Under the rail of a hanging robot, a sprung beam presses two rollers upward. Each needs a fixed pin to turn on.

- The beam is 10 mm thick. Its near face is 17 mm from the rail's middle, and the pin is held in it at one end only.
- The roller, 18 mm in diameter, turns on two ball bearings, 10 mm bore and 4 mm wide. Their inner rings are 12.2 mm across.
- The outer bearing's outer face lies 24.5 mm beyond the rail's middle. The pin must stop it there without touching the roller.
- The rail's underside is 9 mm above the axis; the pin must stay below it.
- Load: 455 N downward, anywhere within 12 mm of the rail's middle.
- Wet, dusty air with ammonia.

Make 300 a year.

It is a cantilever, so bending comes first. With the load at its farthest, 29 mm from the beam, the moment is 455 × 29 = 13.2 N m. On a diameter of 10 mm that gives 134 MPa, which 303 stainless carries. That steel also turns freely and stands the damp.

The pin is 60 mm long and keeps its 10 mm through bearings and beam. The beam's hole is 0.04 mm smaller, so it is pressed in and needs no thread or nut. A small chamfer leads it in.

The outer end has a head 17 mm across and 8 mm long, smaller than the roller and so clear of the rail. Between head and bearing stands a step of 12 mm diameter, 0.5 mm high. It touches only the inner ring, and keeps the head off the turning roller. The head has a recess of 10 mm and a slot. A centre hole in the other end supports the bar while the long shank is turned.

The model, in build123d:

```python
"""Roller pin. Pressed into the beam at its full diameter, flush with the beam's back."""

from math import sqrt
from build123d import *

PIN_HEAD_D = 17
PIN_HEAD_L = 8
PIN_END = -33
PIN_RECESS = (10, 4)
PIN_D = 10
PIN_SHIM = (12, 0.5)
BEAM_X = (17, 27)
ON = (Align.CENTER, Align.CENTER, Align.MIN)


def half_section(points):
    """The outline (radius, z) of a turned piece."""
    with BuildSketch(Plane.XZ) as section:
        with BuildLine():
            Polyline(*points, close=True)
        make_face()
    return section.sketch


PIN_NECK = PIN_END + PIN_HEAD_L
ROLLER_X = PIN_NECK + PIN_SHIM[1]
PIN_SLOT, PIN_CENTRE = (1.2, 1.5), 2.5  # width and depth; depth of the centre hole
PIN_OUTSIDE = [(PIN_HEAD_D / 2 - 1, PIN_END), (PIN_HEAD_D / 2, PIN_END + 1), (PIN_HEAD_D / 2, PIN_NECK), (PIN_SHIM[0] / 2, PIN_NECK), (PIN_SHIM[0] / 2, ROLLER_X), (PIN_D / 2, ROLLER_X),
               (PIN_D / 2, BEAM_X[1] - 0.6), (PIN_D / 2 - 0.3, BEAM_X[1])]

with BuildPart() as pin:
    revolve(half_section([(0, PIN_END), *PIN_OUTSIDE, (PIN_CENTRE / sqrt(3), BEAM_X[1]), (0, BEAM_X[1] - PIN_CENTRE)]), Axis.Z)
    with Locations((0, 0, PIN_END)):
        Hole(PIN_RECESS[0] / 2, PIN_RECESS[1])
        Box(PIN_SLOT[0], PIN_HEAD_D, PIN_SLOT[1], align=ON, mode=Mode.SUBTRACT)

result = pin.part
```
